When our spraying drone is folded for the road, two arms lie one above the other beside each side rail, and this part keeps them from swinging and rattling without a strap. Measured from the centre of the rail's flat outer face, the arms' 62 mm round sleeves lie level and parallel to the craft, 83 mm out and 49.5 mm above and below, and they swing in from outside past two rubber pads, each 4 mm thick, 4.5 mm wide and 24 mm long; two M6 bolts come through the rail 18 mm above the centre and 42 mm apart. The rail itself slopes by 10.5° along the craft, and the flat of its face is 54 mm high. The hinges carry the arms' weight, but a cornering trailer can push either arm inward with 500 N; the part lives outdoors among crop chemicals, and we need 6,000 a year.

The job is two open jaws on one foot, in a shape that volume makes cheap to mould. Glass-filled nylon is stiff and needs no paint.

The jaws are U-shaped with a 31 mm radius, open outward. Each pad sits in a seat on the lip nearest the middle and stands 1.2 mm into the mouth, so the arm has to squeeze past it and then stays put while the craft stands. On the road the pad alone would not hold it: cornering the other way throws the arm outward as hard. Rubber of about 6 MPa, squeezed by 1.2 of its 4 mm, presses with 6 × 0.3 × 4.5 × 24 = 0.2 kN, and its friction holds little more than that against 500 N. So the lips reach 45 mm past the arms' axes, and before the craft travels an 8 mm stainless pin, 200 mm long, drops through them all, half a millimetre outside the sleeves, with a spring clip at its foot. Between two lips, 65 mm apart, an arm bends it with 500 N × 34 × 31 / 65 = 8.1 Nm, which makes 160 MPa; stainless 304 yields at about 200. In flight the pin stays clipped in its holes. Outside each pad the seat runs on to the lip's end, and gives the arm room on its way in.

A solid block would sink. The mould parts in the middle of a 3 mm web, with 3.5 mm rims and 2.1 mm ribs on both sides. Ribs fan out behind each jaw and carry the push back to the foot. The foot's top edge overhangs the flat of the sloping rail, which ends 27 / cos 10.5° = 27.5 mm up in the middle. With only the upper arm pushing, the part tips about that end, and pulls on the bolts 9.5 mm below it: 500 N × 22 / 9.5 = 1.2 kN, shared by two M6. The lower arm, thrown outward alone against the pin, pulls harder: 500 N × 77 / 9.5 = 4.1 kN, or 2 kN a bolt. Each nut sits 6 mm from the ribs and bends some 22 mm of the foot, which is therefore 7 mm thick: 6 × 2000 × 6 / (22 × 7²) = 67 MPa. At 4.5 mm it would be 160, and damp glass-filled nylon bears about 100. As the thickest wall the foot takes the gate, so that it packs out and sinks little.

The jaws are 30 mm wide, but the foot is 60 mm wide to take the bolts. Their holes are drilled to 6.4 mm, close enough to hold the jaws level on the sloping rail.

The part in build123d (millimetres):

```python
"""Transport clamp."""

import math
from collections import namedtuple
from functools import cache
from build123d import *

ARM_SWEEP = 39.5  # of each arm from the cross axis
ROOT_X = 242  # where the arms' axes begin
FRONT_Z = 665
REAR_Z = 566
RAIL_X = 180
RAIL_W = 30
CLAMP_BOLTS = [(-21, 18), (21, 18)]
CLAMP_T, CLAMP_R, CLAMP_LIP = 15, 31, 45  # the lips reach past the arms, to hold a pin across the jaws
POST_H = FRONT_Z - REAR_Z
PIVOT = (0, 22)
X = Vector(1, 0, 0)
ADD = Mode.ADD
CUT = Mode.SUBTRACT
RIB_R = 0.8


def sin(a):
    return math.sin(math.radians(a))


def cos(a):
    return math.cos(math.radians(a))


def tan(a):
    return math.tan(math.radians(a))


def turned(point, angle, origin=(0, 0)):
    """A corner (x, y) or (x, y, radius), turned about the origin and moved there."""
    x, y, *radius = point
    return (origin[0] + x * cos(angle) - y * sin(angle), origin[1] + x * sin(angle) + y * cos(angle), *radius)


def box(x0, x1, y0, y1, r=0):
    return [(x0, y0, r), (x1, y0, r), (x1, y1, r), (x0, y1, r)]


def strip(a, b, width, r=0):
    """The corners of a rib from a to b."""
    angle = math.degrees(math.atan2(b[1] - a[1], b[0] - a[0]))
    return [turned(p, angle, a) for p in box(0, math.dist(a, b), -width / 2, width / 2, r)]


def around(corners):
    """Each corner with its radius, and the unit ways to the corner before and after."""
    for k, (x, y, *r) in enumerate(corners):
        here = Vector(x, y)
        yield here, r[0] if r else 0, (Vector(corners[k - 1][:2]) - here).normalized(), (Vector(corners[(k + 1) % len(corners)][:2]) - here).normalized()


def inset(corners, by):
    """The same outline, smaller all round."""
    hand = math.copysign(1, sum(a[0] * b[1] - a[1] * b[0] for a, b in zip(corners, corners[1:] + corners[:1])))
    moved = []
    for here, r, back, on in around(corners):
        opening = on.cross(back).Z * hand
        p = here + (back + on) * (by / opening)
        moved.append((p.X, p.Y, r and max(r - math.copysign(1, opening) * by, 0.3)))
    return moved


def path(corners):
    """For each corner: where its arc begins, its middle (None if sharp) and where it ends."""
    for here, r, back, on in around(corners):
        half = back.get_angle(on) / 2
        yield here + back * (r / tan(half)), here + (back + on).normalized() * (r / sin(half) - r) if r else None, here + on * (r / tan(half))


def sketch(corners, plane=Plane.XY):
    stops = list(path(corners))
    with BuildSketch(plane) as flat:
        with BuildLine():
            for (start, middle, end), after in zip(stops, stops[1:] + stops[:1]):
                if middle is not None:
                    ThreePointArc(start, middle, end)
                if (after[0] - end).length > 1e-6:
                    Line(end, after[0])
        make_face()
    return flat.sketch


def pad(corners, z0, z1, draft=0, on=Plane.XY, mode=ADD):
    """An outline raised from z0 to z1; it narrows on the way by the draft."""
    if draft:
        loft([sketch(corners, on.offset(z0)), sketch(inset(corners, abs(z1 - z0) * tan(draft)), on.offset(z1))], ruled=True, mode=mode)
    else:
        extrude(sketch(corners, on.offset(z0)), amount=z1 - z0, dir=on.z_dir, mode=mode)


def spun(profile, on=Plane.XY):
    """The solid that corners (r, z) sweep about a plane's normal."""
    return Solid.revolve(sketch(profile, Plane(on.origin, x_dir=on.x_dir, z_dir=-on.y_dir)).face(), 360, Axis(on.origin, on.z_dir))


def ribs(outlines, z0, z1, draft, on=Plane.XY, mode=ADD):
    """Several pads of one height as one feature."""
    with BuildPart() as pattern:
        for corners in outlines:
            pad(corners, z0, z1, draft, on)
    add(pattern.part, mode=mode)


def rounded(face, r):
    """The same room, with its corners rounded."""
    return Face(face.outer_wire().offset_2d(-r).offset_2d(r + 0.5).offset_2d(-0.5))


def pockets(faces, mouth, floor, draft, r):
    """Rooms between ribs, sunk with draft; their walls meet the floor in a round."""
    rooms = []
    for face in faces:
        with BuildPart() as room:
            extrude(Pos(Z=mouth) * (face if face.normal_at().Z * (floor - mouth) > 0 else -face), amount=abs(floor - mouth), taper=draft)
            fillet(room.edges().filter_by_position(Axis.Z, floor - 0.01, floor + 0.01), r)
        rooms.append(room.part)
    add(rooms, mode=CUT)


Drilled = namedtuple("Drilled", "at along d depth thread pitch reamed sink", defaults=(0, 0, False, 0))


def drill(holes):
    """Holes with the drill's point; threads are plain, at the major diameter."""
    tools = []
    for h in holes:
        core = (h.d - h.pitch) / 2
        mouth = [(0, 0), (h.sink / 2, 0), (h.d / 2, (h.sink - h.d) / 2)] if h.sink else [(0, 0), (h.d / 2, 0)]
        thread = [(h.d / 2, h.thread), (core, h.thread)] if h.thread else []
        tools.append(spun(mouth + thread + [(core, h.depth), (0, h.depth + core / tan(59))], Plane(Vector(h.at), z_dir=Vector(h.along))))
    add(tools, mode=CUT)


FOLDED_X = ROOT_X + PIVOT[1] * (1 + sin(ARM_SWEEP))  # of a folded arm's axis
CLAMP_X = FOLDED_X - RAIL_X - RAIL_W / 2
CLAMP_FOOT, CLAMP_DRAFT, CLAMP_WALL, CLAMP_RIB, CLAMP_SPINE, CLAMP_CORNER = 7, 0.6, 3.5, 2.1, 31.3, 1.1
CLAMP_SPOKES = [(130, 90), (155, 90), (180, 90), (205, 90), (232, 63)]  # angle and length, from the middle of a jaw
PAD_X = CLAMP_X + 9.5
PAD_Y = POST_H / 2 - CLAMP_R - 2.8
CLAMP_HOLES = [Drilled((CLAMP_FOOT + 1, z, -y), -X, 6.4, 10) for y, z in CLAMP_BOLTS]  # ISO 273 fine, so that the bolts keep it level on the sloping rail
PIN_HOLES = [Drilled((CLAMP_X + CLAMP_R + 4.5, 93, 0), Vector(0, -1, 0), 8.4, 186)]  # through all the lips, for an 8 mm pin half a millimetre outside the arms


@cache
def transport_clamp_moulding():
    """Two ribbed jaws, one for each folded arm; x runs out from the rail, y up."""
    jaws = [(CLAMP_X, s * POST_H / 2) for s in (1, -1)]
    top = POST_H / 2 + CLAMP_R + 11
    half = [(0.8, 29.3), (16, 40), (40, top, 25), (CLAMP_X + CLAMP_LIP, top, 4)]
    outline = half + [(x, -y, *r) for x, y, *r in reversed(half)]
    mouths = [[(x - CLAMP_R, y - CLAMP_R, CLAMP_R), (x + 50, y - CLAMP_R), (x + 50, y + CLAMP_R), (x - CLAMP_R, y + CLAMP_R, CLAMP_R)] for x, y in jaws]
    seats = [box(PAD_X, CLAMP_X + CLAMP_LIP + 1, s * PAD_Y, s * (PAD_Y + 6)) for s in (1, -1)]
    spokes = [strip(jaw, turned((reach, 0), s * a, jaw), CLAMP_RIB) for jaw, s in zip(jaws, (1, -1)) for a, reach in CLAMP_SPOKES]
    spokes += [strip((CLAMP_SPINE, 0), (130, 0), CLAMP_RIB), strip((CLAMP_SPINE, -POST_H / 2), (CLAMP_SPINE, POST_H / 2), CLAMP_RIB)]
    with BuildSketch() as cells:
        add(sketch(inset(outline, CLAMP_WALL)))
        for corners in spokes + [inset(mouth, -CLAMP_WALL - 0.3) for mouth in mouths] + [inset(seat, 0.7 - CLAMP_WALL) for seat in seats] + [box(0, CLAMP_FOOT - CLAMP_T * tan(CLAMP_DRAFT), -40, 40)]:
            add(sketch(corners), mode=CUT)
    rooms = [rounded(cell, CLAMP_CORNER) for cell in cells.faces()]
    with BuildPart() as clamp:
        pad(outline, 0, CLAMP_T, 1)
        pad(box(0, CLAMP_FOOT, -30, 30), 0, 30, CLAMP_DRAFT)
        ribs(mouths, 0, CLAMP_T, -1, mode=CUT)
        ribs(seats, 0, CLAMP_T, -0.5, mode=CUT)
        pockets(rooms, CLAMP_T, 1.5, 1, RIB_R)
        mirror(about=Plane.XY)
    return clamp.part


blank = transport_clamp_moulding()
holes = CLAMP_HOLES + PIN_HOLES

with BuildPart() as piece:
    add(blank)
    drill(holes)

result = piece.part
```
